- Two of these, set in a triangle, make one arm of a small quadcopter. It is the piece that crashes break, so it must be cheap and fit any arm.
- Datum: station 0 at mid height, at the body joint.
- Station 0: two 2 mm plates, inner faces 25 mm apart, with slots 10 × 3.1 mm.
- Station 85: two 2 mm plates, inner faces 10 mm apart, with slots 7 × 3.1 mm. Both pairs share the mid height.
- Screwed standoffs beside the slots hold the gaps to ±0.05 mm. The joints must have no play.
- Load at station 85: 9 N upward with a moment of 173 N mm, so 938 N mm at station 0.
- Room: from station −12 to 92.5.
- The propeller blows down on it; keep it narrow from above.
- 8,000 a year, for outdoor use.

A cheap piece, deep upward and thin from above, suggests sheet stood on edge: 3 mm carbon and epoxy laminate, routed with its main fibres lengthwise, which gives 50 GPa along the piece.

The depth tapers from 25.3 mm to 10.15 mm between the plates, as the moment falls. Five windows leave chords about 3.5 mm wide, joined by diagonals. Near the root the moment is 886 N mm over 20.7 mm between chord centres, or 43 N. The narrowest chord section, 3.0 × 3 mm under a corner relief, sees 5 MPa.

Tabs of 10.02 and 7.02 mm press lightly into their slots, so the couple meets no lost motion. The reliefs are cut into the shoulders only, which leaves the tab ends whole to bear.

The shoulders stand 0.3 mm higher than the root gap and 0.15 mm higher than the tip gap. That exceeds the standoffs' ±0.05 mm, so the screws clamp the plates on them as long as routing holds the depth to better than 0.1 mm. The strut runs on 4 mm past the root tab and 3 mm past the tip tab, to give each a shoulder on both sides. The outline is symmetric about mid height, so it fits either way up.

The model, in OpenSCAD:

```openscad
// Strut, drawn flat: x is the station, y is up from mid height.

$fn = 96;

PLATE_T = 2;
STRUT_T = 3;
BODY_GAP = 25;  // between the body plates
MOUNT_GAP = 10;  // between the two plates of a motor mount
TAB_GRIP = 0.02;  // a tab is this much longer than its slot: a light press fit in the direction that carries the thrust's couple
// struts stand this much higher than the standoffs, so that the screws spring the plates onto them
ROOT_NIP = 0.3;
TIP_NIP = 0.15;
CORNER_R = 0.8;  // smallest inside corner of a routed piece
STRUT_SPAN = 85;  // to the middle of the tip tab
// as long as their slots, before the grip
ROOT_TAB = 10;
TIP_TAB = 7;
TAB_LEAD = 0.4;  // rounded lead-in
// the strut runs on past its tabs, so that each has a shoulder on both sides
HEEL = 4;
TOE = 3;
TAPER_FROM = 11;
TAPER_TO = 77;
CHORD = 3.5;
STRUT_WINDOWS = [  // corners: station, and 1 on the upper chord or -1 on the lower
    [[-1.5, 0.8], [-1.5, -1], [23.5, -1]],
    [[3, 1], [29.5, -1], [29.5, 1]],
    [[33, 1], [33, -1], [51, -1]],
    [[45, 1], [57.5, -1], [57.5, 1]],
    [[61, 1], [61, -1], [78, -1], [70, 1]],
];

// The whole list of corners from its +y half.
function folded(half) = concat(
    half,
    [for (i = [len(half) - 1 : -1 : 0]) [half[i][0], -half[i][1], half[i][2]]]
);

function xy(corner) = [corner[0], corner[1]];
function unit(v) = v / norm(v);

// The points of the arc that rounds corner b between its neighbours a and c.
function corner_arc(a, b, c, radius) =
    let (
        u = unit(a - b),
        v = unit(c - b),
        half_angle = acos(u * v) / 2,
        centre = b + unit(u + v) * radius / sin(half_angle),
        from = b + u * radius / tan(half_angle) - centre,
        start = atan2(from[1], from[0]),
        sweep = (180 - 2 * half_angle) * sign(cross(v, u)),
        steps = max(2, ceil($fn * abs(sweep) / 360))
    )
    [for (i = [0 : steps]) centre + radius * [cos(start + sweep * i / steps), sin(start + sweep * i / steps)]];

// A polygon from corners [x, y, radius].
module rounded(corners) {
    n = len(corners);
    polygon([
        for (i = [0 : n - 1])
            let (b = xy(corners[i]), radius = corners[i][2])
            each radius > 0
                ? corner_arc(xy(corners[(i + n - 1) % n]), b, xy(corners[(i + 1) % n]), radius)
                : [b]
    ]);
}

function strut_half_depth(station) =
    let (share = min(max((station - TAPER_FROM) / (TAPER_TO - TAPER_FROM), 0), 1))
    ((1 - share) * (BODY_GAP + ROOT_NIP) + share * (MOUNT_GAP + TIP_NIP)) / 2;

// The corners of an upper tab from shoulder to shoulder.
function strut_tab(station, slot, gap) =
    let (
        shoulder = strut_half_depth(station),
        top = gap / 2 + PLATE_T,
        start = station - (slot + TAB_GRIP) / 2,
        end = station + (slot + TAB_GRIP) / 2
    )
    [[start, shoulder, 0], [start, top, TAB_LEAD], [end, top, TAB_LEAD], [end, shoulder, 0]];

// The centres of the reliefs beside a tab.
function tab_reliefs(tab) = [
    [tab[0][0] - CORNER_R, tab[0][1]],
    [tab[3][0] + CORNER_R, tab[3][1]]
];

root = strut_half_depth(0);
tip = strut_half_depth(STRUT_SPAN);
root_tab = strut_tab(0, ROOT_TAB, BODY_GAP);
tip_tab = strut_tab(STRUT_SPAN, TIP_TAB, MOUNT_GAP);
upper = concat(
    [[-ROOT_TAB / 2 - HEEL, root, 0]],
    root_tab,
    [[TAPER_FROM, root, 0], [TAPER_TO, tip, 5]],
    tip_tab,
    [[STRUT_SPAN + TIP_TAB / 2 + TOE, tip, 0]]
);

linear_extrude(height = STRUT_T, center = true)
    difference() {
        rounded(folded(upper));
        for (corners = STRUT_WINDOWS)
            rounded([for (c = corners) [c[0], c[1] * (strut_half_depth(c[0]) - CHORD), CORNER_R]]);
        // the reliefs go into the shoulders only, so that the tabs' ends bear whole
        for (p = concat(tab_reliefs(root_tab), tab_reliefs(tip_tab)), edge = [1, -1])
            translate([p[0], edge * p[1]])
                circle(CORNER_R);
    }
```
